The cruise motor of a drone sits at the tail end and pushes forward. It needs a mount between it and the fuselage. All positions are from the shaft's axis.

- Fuselage end: flat, 70 mm across, with a 46 mm bore and four M3 inserts on a 58 mm circle, at 45° to the vertical.
- Motor: four M3 threads, 6 mm deep, on a 30 mm circle, at the same angles; screwed from the fuselage side.
- A 6 mm magnet on the shaft's end stands 1.5 mm past the motor's foot.
- An angle sensor, 23 mm across, lies on the fuselage side, held by two M2 screws 18 mm apart. It must not touch the magnet.
- Three motor leads pass at 17 mm radius, in an oval rubber grommet made for a 12 × 6 mm slot in a 3 mm plate. The motor also needs air.
- Loads: 40 N of thrust, 1.4 N m of torque.
- Outdoors; 100 a year.

Everything here is a hole pattern in one plane, so the plate is a 70 mm disc cut by laser from 3 mm aluminium, tumbled and anodised.

Strength does not set the thickness. The torque puts 1.4 / (4 × 0.029) = 12 N on each outer screw, and the thrust presses the plate onto the fuselage. The grommet does set it, as it is made for a 3 mm plate, and that suits the sensor: the magnet reaches 1.5 mm into a 12 mm centre hole, so 3 mm leaves a 1.5 mm gap. It also gives the M2 threads seven turns, tapped in a jig after cutting, so the sensor needs no nuts.

Eight clearance holes of 3.4 mm take the M3 screws. Four slots, 12 × 6 mm, lie at 17 mm radius between the motor's screws. One takes the grommet, which keeps the three leads off the metal's edge, and the other three let air through to the motor.

The model, in FreeCAD:

```python
"""Motor plate."""

import math

import FreeCAD as App
import Part
from FreeCAD import Vector

CLEAR = {3: 3.4, 4: 4.5, 5: 5.5}  # clearance holes, ISO 273
PHASE_PITCH = 3
PHASE_SLOT = 6
SHAFT_RELIEF = 12
CRUISE_MOTOR = (49, 46, 41, 20, 30, 17)
MOTOR_PLATE, MOTOR_PLATE_D, MOTOR_PLATE_CIRCLE = 3, 70, 58
ENCODER_PITCH = 18


def ring(diameter, count=4, start=45):
    angles = [math.radians(start + 360 * k / count) for k in range(count)]
    return [Vector(diameter / 2 * math.cos(a), diameter / 2 * math.sin(a), 0) for a in angles]


def slot(x, pitch, width):
    r, h = width / 2, pitch / 2
    a, b = Vector(x + r, -h, 0), Vector(x + r, h, 0)
    c, d = Vector(x - r, h, 0), Vector(x - r, -h, 0)
    wire = Part.Wire([
        Part.LineSegment(a, b).toShape(),
        Part.Arc(b, Vector(x, h + r, 0), c).toShape(),
        Part.LineSegment(c, d).toShape(),
        Part.Arc(d, Vector(x, -h - r, 0), a).toShape(),
    ])
    return Part.Face(wire).extrude(Vector(0, 0, MOTOR_PLATE))


plate = Part.makeCylinder(MOTOR_PLATE_D / 2, MOTOR_PLATE)
cuts = [Part.makeCylinder(SHAFT_RELIEF / 2, MOTOR_PLATE)]
for p in ring(CRUISE_MOTOR[4]) + ring(MOTOR_PLATE_CIRCLE):
    cuts.append(Part.makeCylinder(CLEAR[3] / 2, MOTOR_PLATE, p))
phase_slot = slot(CRUISE_MOTOR[5], 2 * PHASE_PITCH, PHASE_SLOT)  # cooling air, and the motor's leads
for k in range(4):
    cuts.append(phase_slot.rotated(Vector(0, 0, 0), Vector(0, 0, 1), 90 * k))
for y in (-ENCODER_PITCH / 2, ENCODER_PITCH / 2):
    cuts.append(Part.makeCylinder(1, MOTOR_PLATE, Vector(0, y, 0)))  # M2

result = plate.cut(cuts)
Part.show(result)
```
